A robot's boom rides up and down a column. The saddle joins the guide blocks behind it to the boom's root plate in front. Datum: its centre, x across, z up.

- Four guide blocks, 120 wide × 140 high, at x = ±200, z = ±240; their seating faces are 120 × 104, as the ends stand 2 mm back; M12 threads 22 deep on 100 × 80 (x × z).
- Nut bracket at the centre, face 120 × 80, M12 on 80 × 44, in the blocks' plane.
- Root plate 600 × 660 with a 300 × 380 window in its middle, lying flat on the front: M16 screws from the boom at z = ±311, x = ±50, ±150, ±250; 12 mm pins at (−200, −110) and (200, 110).
- Bellows tabs take M5 screws in the side edges at z = ±320.
- Side cheeks are welded on behind, and so are four strikers for the end buffers, 120 wide, at x = ±200, from z = ±315 to ±330.
- A 5 mm switch lead passes through near (−110, 90).
- Thickness at most 35.
- Load: 6.5 kN of weight, 6 kN·m bending.
- 20 a year.

The blocks must sit in one plane, or they bind on their rails. Welding on the cheeks and strikers warps the plate, so I laser-cut it from S355 with stock for milling, weld, and then mill all block and bracket seats in one set-up and face the front parallel.

The finished plate is 600 × 660 × 24 mm. The seats are pockets 2 mm deep, with 2 mm of play round each block, so only they need an accurate face at the back.

The boom covers the front, so the M12 heads must disappear. Counterbores 13 mm deep swallow the 12 mm heads and leave 9 mm of steel under them. M12 × 30 screws then get 21 mm of the blocks' 22 mm thread.

The bending splits over blocks 480 mm apart: 6,000 / 0.48 / 2 = 6.3 kN each. The twelve M16 threads go through the plate, and a 30 mm hole passes the lead. Eight of the threads come out up to 4 mm under the strikers' edges; drilled and tapped after welding, they only nick them.

CAD program (CadQuery, mm):

```python
"""Saddle. From the plate's centre X runs across and Y up (the brief's z); Z runs forward, from the back face at 0 to the front at 24."""

import cadquery as cq

SIDES = (-1, 1)
PITCH = {3: 0.5, 4: 0.7, 5: 0.8, 6: 1, 8: 1.25, 10: 1.5, 12: 1.75, 16: 2, 20: 2.5, 24: 3}
CLEAR = {3: 3.4, 4: 4.5, 5: 5.5, 6: 6.6, 8: 9, 10: 11, 12: 13.5, 16: 18, 20: 22, 24: 26}
SKIM = 2  # milled off the seats of a frame, after welding and vibratory stress relief
FRAME_PIN = (12, 40)


def corners(wide, high, centre=(0, 0)):
    return [(centre[0] + a * wide / 2, centre[1] + b * high / 2) for a, b in ((-1, -1), (1, -1), (1, 1), (-1, 1))]


def row(pitch, count, middle=0):
    return [middle + pitch * (k - (count - 1) / 2) for k in range(count)]


BLOCK_L, BLOCK_W, BLOCK_BOLTS = 140, 120, corners(80, 100)
BLOCK_SEAT, SEAT_R = (BLOCK_L + 4, BLOCK_W + 4), 10.5
SUNK = 13
COL_W = 600
LIFT_X = 200
SADDLE_H = 660
SADDLE_T = 24
LIFT_BLOCK_GAP = 480
BRACKET_W, BRACKET_H, BRACKET_BOLTS = 120, 80, corners(80, 44)
BLOCK_SPOTS = corners(2 * LIFT_X, LIFT_BLOCK_GAP)
BRACKET_SEAT = (BRACKET_W + 10, BRACKET_H + 10)
SADDLE_BOLTS = [(x + b, z + a) for x, z in BLOCK_SPOTS for a, b in BLOCK_BOLTS]
ROOT_BOLTS = [(x, s * 311) for s in SIDES for x in row(100, 6)]
ROOT_DOWELS, SADDLE_CABLE = [(-200, -110), (200, 110)], (-110, 90)
TAB = 10


def seat(wide, high, centre=(0, 0)):
    """The pocket milled into the back face for a block or bracket."""
    return (
        cq.Workplane("XY")
        .box(wide, high, SKIM, centered=(True, True, False))
        .edges("|Z")
        .fillet(SEAT_R)
        .translate((centre[0], centre[1], 0))
    )


def tap(m, depth):
    """A blind thread, and its drilled hole two pitches deeper, running in along -X from the origin."""
    core, end = m - PITCH[m], -depth - 2 * PITCH[m]
    return (
        cq.Workplane("XY")
        .polyline([(0, 0), (0, m / 2), (-depth, m / 2), (-depth, core / 2), (end, core / 2), (end - 0.3 * core, 0)])
        .close()
        .revolve(360, (0, 0), (1, 0))
    )


p = cq.Workplane("XY").box(COL_W, SADDLE_H, SADDLE_T, centered=(True, True, False))
for centre in BLOCK_SPOTS:
    p = p.cut(seat(*BLOCK_SEAT[::-1], centre))
p = p.cut(seat(*BRACKET_SEAT))

p = (
    p.faces(">Z")
    .workplane(origin=(0, 0, 0))
    .pushPoints(SADDLE_BOLTS + BRACKET_BOLTS)
    .cboreHole(CLEAR[12], 20, SUNK)
    .pushPoints(ROOT_BOLTS)
    .hole(16)
    .pushPoints(ROOT_DOWELS)
    .hole(FRAME_PIN[0])
    .pushPoints([SADDLE_CABLE])
    .hole(30)
)

# where the tabs of a bellows' end frame are screwed to the edges of the plate
for s in SIDES:
    end = tap(5, 12).translate((COL_W / 2, s * (SADDLE_H / 2 - TAB), SADDLE_T / 2))
    p = p.cut(end).cut(end.mirror("YZ"))

result = p
```
